Close the lower end of a shock unit's barrel in a prosthetic foot, so that rain and dust stay out but the unit can breathe as its piston pumps.

The bore is 28 mm. Take the upper face of the circlip that closes it as datum. The end of a pressed-in bush stands 4.2 mm above that face, and may come 0.25 mm lower if the bush is long. The circlip must still enter its groove then. At full travel a screw head 10.5 mm across comes down to 2.4 mm above the datum, on the axis. An O-ring of 25 x 1.5 and a self-adhesive vent membrane, 10 mm across and 0.3 mm thick, are already chosen.

There is no load but air pressure and handling. The workshop takes it out at each service. One per foot, 2,000 a year.

Height decides this part: bush above, circlip below, and a screw head that comes down in between. I make it 3.8 mm tall above the datum. That leaves 0.4 mm of play, so even the longest bush lets the circlip into its groove.

The inside is a cup 22 mm wide with a floor only 1 mm thick. With the membrane on it, the screw head still stays 1.1 mm clear when the plug rests on the circlip, and 0.7 mm if it has slid up.

A groove 2 mm wide and 25.6 mm across holds the O-ring and squeezes its cord by 20% in the bore. The plug itself is 27.9 mm across, so only the O-ring's grip holds it in the bore at service. Air passes through a 4 mm hole, which the membrane covers from inside. If that hole were the only place to pull the plug by, a hook in it would tear the membrane, and each service would cost a new one.

So a knob stands round the hole on the outer face, 9 mm across and 2.8 mm tall with its neck. The neck is 6 mm across and 1.6 mm long. Once the circlip is out, the workshop hooks a pick behind the knob and draws the plug, with the floor between pick and membrane. The circlip's lugs leave 18 mm free as it goes in, so it passes the knob easily. The barrel's mouth lies 3.3 mm below the datum, so the knob stays 0.5 mm inside it, safe from knocks.

Every surface is round, so it is turned from 6061 bar and anodised against sweat and rain.

CAD program (CadQuery, mm):

```python
"""End plug."""

import cadquery as cq

EASE = 0.3
LOWER_BUSH = (25, 28, 25, 1)
PLUG_D = LOWER_BUSH[1] - 0.1
PLUG_H = 3.8
PLUG_CUP_D, PLUG_FLOOR, PLUG_HOLE = 22, 1, 4  # the cup takes the retaining screw's head at full stroke
SEAL_GROOVE_D = 25.6
SEAL_GROOVE_W = 2
KNOB_D, KNOB_H, KNOB_NECK_D, KNOB_NECK_H = 9, 2.8, 6, 1.6  # a pick draws the plug by it, clear of the membrane; it ends inside the barrel's mouth


def plug_outline():
    """From the cup's end down over the O-ring's groove to the outer face: (radius, z)."""
    r, groove, land = PLUG_D / 2, SEAL_GROOVE_D / 2, (PLUG_H - SEAL_GROOVE_W) / 2
    return [(r - EASE, PLUG_H), (r, PLUG_H - EASE), (r, PLUG_H - land), (groove, PLUG_H - land), (groove, land), (r, land), (r, 0)]


def knob_outline():
    """From the outer face down over the neck to the knob's end: (radius, z)."""
    r, neck = KNOB_D / 2, KNOB_NECK_D / 2
    return [(neck, 0), (neck, -KNOB_NECK_H), (r, -KNOB_NECK_H), (r, EASE - KNOB_H), (r - EASE, -KNOB_H)]


result = (
    cq.Workplane("XZ")
    .polyline([
        (PLUG_HOLE / 2, -KNOB_H),
        (PLUG_HOLE / 2, PLUG_FLOOR),
        (PLUG_CUP_D / 2, PLUG_FLOOR),
        (PLUG_CUP_D / 2, PLUG_H),
        *plug_outline(),
        *knob_outline(),
    ])
    .close()
    .revolve(360, (0, 0, 0), (0, 1, 0))
)
```
